A drone's camera tilts between two cheeks of a yoke. A motor holds one side; design the fixed axle for the other.

Positions along the tilt axis, from the cheek's inner face, outward positive:
- cheek 3 mm thick, with a 12 mm hole and three M3 threads on a 23 mm circle round it;
- ball bearing 10 × 19 × 5 mm, already in the camera, from −6.5 to −1.5 mm; its inner ring is 12.9 mm outside.

The axle must:
- go in from outside, after the camera is in place between the cheeks;
- let a 6 mm cable in a rubber liner, 8 mm outside, pass through its middle;
- carry half of a 0.6 kg camera at 3 g, 9 N, through 120° of tilt.

Outdoor use; 500 a year.

Everything inboard of the cheek has to pass a 12 mm hole, so the axle steps up from inside to outside and carries its flange on the outer face. I turn it from 6061-T6, with bearing seat and pilot in one set-up so that they run true to each other.

The seat is 10 mm in diameter and ends at a shoulder at −1.5 mm. The shoulder is 11.2 mm at its face, so it touches only the inner ring. Behind it an 11.8 mm pilot centres the axle in the cheek. The 30 mm flange is 2.5 mm thick and has three 3.4 mm holes for the M3 screws. A short collar outside it lengthens the bore to 18 mm, which supports the cable's liner.

The 8 mm bore leaves a wall of only 1 mm under the bearing. That is enough: 9 N acts about 4 mm from the cheek, and on 58 mm³ the stress stays below 1 MPa.

The part in build123d (millimetres):

```python
"""Idler axle."""

import math
from build123d import *

CLEAR = {3: 3.4, 4: 4.5, 5: 5.5, 6: 6.6, 8: 9}  # clearance holes
polar = lambda radius, angles: [(radius * math.cos(math.radians(a)), radius * math.sin(math.radians(a))) for a in angles]
LEAD_HOLE = 8
YOKE_T = 3
AXLE_FLANGE = 5.5
AXLE_BORE_R = LEAD_HOLE / 2
AXLE_SCREWS = polar(11.5, (60, 180, 300))
AXLE_OUTSIDE = [(4.5, -9), (5, -8.5), (5, -1.5), (5.6, -1.5), (5.9, -1.2), (5.9, YOKE_T), (15, YOKE_T), (15, AXLE_FLANGE - 0.4), (14.6, AXLE_FLANGE), (7.5, AXLE_FLANGE), (7.5, 8.3), (6.8, 9)]
UP = (Align.CENTER, Align.CENTER, Align.MIN)
CUT = Mode.SUBTRACT


def outline(points):
    """A face through (x, y) corners; a third number rounds that corner."""
    face = Face(Wire.make_polygon([p[:2] for p in points]))
    for x, y, radius in (p for p in points if len(p) > 2):
        face = face.fillet_2d(radius, [face.vertices().sort_by_distance((x, y, 0))[0]])
    return face if face.normal_at().Z > 0 else -face


def half_section(outside, bore=0):
    """The section of a round piece: its outside as (r, z) from below, and its bore as a radius or likewise."""
    inside = bore if isinstance(bore, list) else [(bore, outside[0][1]), (bore, outside[-1][1])]
    return Plane.XZ * outline(outside + inside[::-1])


with BuildPart() as axle:
    revolve(half_section(AXLE_OUTSIDE, AXLE_BORE_R), Axis.Z)
    with Locations(*AXLE_SCREWS):
        Cylinder(CLEAR[3] / 2, AXLE_FLANGE, align=UP, mode=CUT)

result = axle.part
```
